Please design the clockwise propeller, as seen from above, for a 7-inch drone. Two of each aircraft's four rotors turn this way, so we need 4,000 a year.

The datum is the motor's seat, a flat face 12 mm across. From it a 5 mm stud rises 14 mm, and the lock nut on top needs the upper 7 mm. The nut's flange is 10.5 mm across.

Each rotor must lift 11 N in steady hover and 22 N for seconds. The motor cannot exceed 32,800 rpm, even unloaded on a full pack. The next rotor's axis is 190 mm away, so stay within 180 mm across. Hirers will clip branches and fit new propellers often, so the part must be cheap. It flies in dry air from 0 to 40 °C.

A cheap, often-replaced part with twisted blades has to be moulded. I choose PA6-GF30, which is stiff and fills thin sections.

The 180 mm limit sets the diameter: 178 mm leaves 12 mm between neighbouring tips. Three blades give more area in that disc than two. From mid-span outward their angle follows a pitch of about 100 mm, from 18.5° down to 10° at the tip.

A blade weighs about 2.2 g with its centre 34 mm out. At 32,800 rpm it pulls 0.0022 × 0.034 × 3,435² = 883 N. Over some 35 mm² beside the hub that is 25 MPa. The sections thin from 4.5 mm at the root to 0.6 mm at the tip, with edges of 0.4 mm so that they still fill.

The hub is 7 mm high, which leaves the nut its 7 mm of stud. At 13 mm across it covers the seat and the nut's flange. The bore starts at 5.1 mm and opens slightly upward for draft.

Within a 12 mm circle the blades are trimmed level with the hub's top, 7 mm above the seat. Untrimmed roots stand up to 0.2 mm higher under the rim of the nut's flange, so the nut bears on three humps and can work loose as they crush.

The hub's wall is straight. The lower mould half forms it under each blade and the upper half forms it over the blade, at the same heights, so a lean of 1° either way catches one of them by up to 0.1 mm. Neither half holds more than 6 mm of the wall's height, and the hub shrinks away from both as it cools, so it comes free without draft.

On a counter-clockwise motor this propeller would push down and flip the aircraft at take-off. The upper face of each blade therefore carries "CW" and an arrow near the hub, 3 mm high and raised 0.2 mm. All three have it, because on one blade alone it would pull the rotor off balance by 0.7 N at 32,800 rpm.

The mark helps only where the hirer can tell the motor's sense too. I ask the designer of the counter-clockwise propeller for "CCW" and its arrow in the same places. The feet under the motors already come in two hands, one for each sense, so I ask their designer for the matching letters on the outside of each foot, 3 mm high.

CAD program (CadQuery, mm):

```python
"""Propeller CW."""

import cadquery as cq
from math import cos, pi, radians, sin, sqrt, tan

SIDES = (1, -1)
HUB_D, HUB_H, HUB_BORE, BORE_DRAFT, BLADES = 13, 7, 5.1, 0.6, 3
NUT_SEAT_D = 12  # within this circle nothing stands above the hub's top
BLADE = [  # radius, chord, sweep, blade angle, height, thickness
    (4, 9.5, 0, 24, 3.6, 4.5),
    (8, 12.8, 0, 25, 4.1, 4.2),
    (13, 17.5, 0, 24, 4.6, 3.2),
    (21, 20, 0.3, 22.5, 5.1, 2.4),
    (34, 18, 0.8, 21, 5.5, 2),
    (48, 15, 1.2, 18.5, 5.6, 1.6),
    (63, 12, 1.5, 14.5, 5.5, 1.2),
    (76, 9, 1.4, 12, 5.3, 0.9),
    (84, 7, 0.8, 11, 5.2, 0.7),
    (88.9, 3, -0.8, 10, 5, 0.6),
]
MARK_RISE = 0.2
MARK = [  # "C", "W" and an arrow toward the leading edge, seen from above on the clockwise blade along +x
    [(14, -1.5), (16, -1.5), (16, -0.9), (14.6, -0.9), (14.6, 0.9), (16, 0.9), (16, 1.5), (14, 1.5)],
    [(17.3, -1.5), (18, -1.5), (18.6, 0.3), (19.2, -1.5), (19.9, -1.5), (20.5, 1.5), (19.85, 1.5), (19.5, -0.4), (18.85, 1.2), (18.35, 1.2), (17.7, -0.4), (17.35, 1.5), (16.7, 1.5)],
    [(22.3, -1.5), (23.3, -0.1), (22.6, -0.1), (22.6, 1.5), (22, 1.5), (22, -0.1), (21.3, -0.1)],
]
CAMBER, BLADE_EDGE = 0.035, 0.4
CHORD_SHARES = [sin(pi / 2 * k / 10) for k in range(11)]  # from the trailing edge, 0, to the leading edge, 1, closer round the nose


def camber_line(row, share):
    """The point (x, y, z) of a blade section's middle line; share runs from the trailing edge, 0, to the leading edge, 1."""
    radius, chord, sweep, angle, height, _ = row
    along = (share - 0.5) * chord
    return cq.Vector(radius, sweep + along * cos(radians(angle)), height + along * sin(radians(angle)) + 4 * CAMBER * chord * share * (1 - share))


def blade_thickness(row, share):
    """A NACA four-digit section on top of the edges' thickness."""
    x = 1 - share
    return BLADE_EDGE + 10 * (row[5] - BLADE_EDGE) * (0.2969 * sqrt(x) - 0.126 * x - 0.3516 * x ** 2 + 0.2843 * x ** 3 - 0.1036 * x ** 4)


def blade_section(row):
    upper, lower = ([camber_line(row, share) + cq.Vector(0, 0, way * blade_thickness(row, share) / 2) for share in CHORD_SHARES] for way in SIDES)
    steps = list(range(len(CHORD_SHARES)))
    return cq.Wire.assembleEdges([
        cq.Edge.makeSpline(upper, parameters=steps),
        cq.Edge.makeLine(upper[-1], lower[-1]),
        cq.Edge.makeSpline(lower[::-1], parameters=steps),
        cq.Edge.makeLine(lower[0], upper[0]),
    ])


def on_every_blade(shape):
    """Copies of a shape on the blade along +x, one for each blade."""
    return cq.Workplane("XY").newObject(
        [shape.rotate(cq.Vector(0, 0, 0), cq.Vector(0, 0, 1), 360 / BLADES * k) for k in range(BLADES)]
    )


def make_propeller_ccw():
    blade = cq.Solid.makeLoft([blade_section(row) for row in BLADE])
    widening = HUB_H * tan(radians(BORE_DRAFT))
    nut_seat = cq.Solid.makeCone(NUT_SEAT_D / 2, NUT_SEAT_D / 2 + widening, HUB_H, cq.Vector(0, 0, HUB_H))
    bore = cq.Solid.makeCone(HUB_BORE / 2, HUB_BORE / 2 + widening, HUB_H)
    return (
        cq.Workplane("XY")
        .circle(HUB_D / 2)
        .extrude(HUB_H)  # straight, as both mould halves form this wall at the same heights
        .union(on_every_blade(blade))
        .cut(cq.Workplane(obj=nut_seat))  # trims the blade roots level under the nut
        .cut(cq.Workplane(obj=bore))
    )


def make_propeller_cw():
    """The other hand, with its mark on every blade, which keeps the balance."""
    plain = make_propeller_ccw().mirror("XZ")
    raised = plain.translate((0, 0, MARK_RISE))
    propeller = plain
    for corners in MARK:
        # cut from a raised copy, so that it follows the blade's face
        letter = raised.intersect(cq.Workplane("XY").polyline(corners).close().extrude(2 * HUB_H))
        propeller = propeller.union(on_every_blade(letter.val()))
    return propeller


result = make_propeller_cw()
```
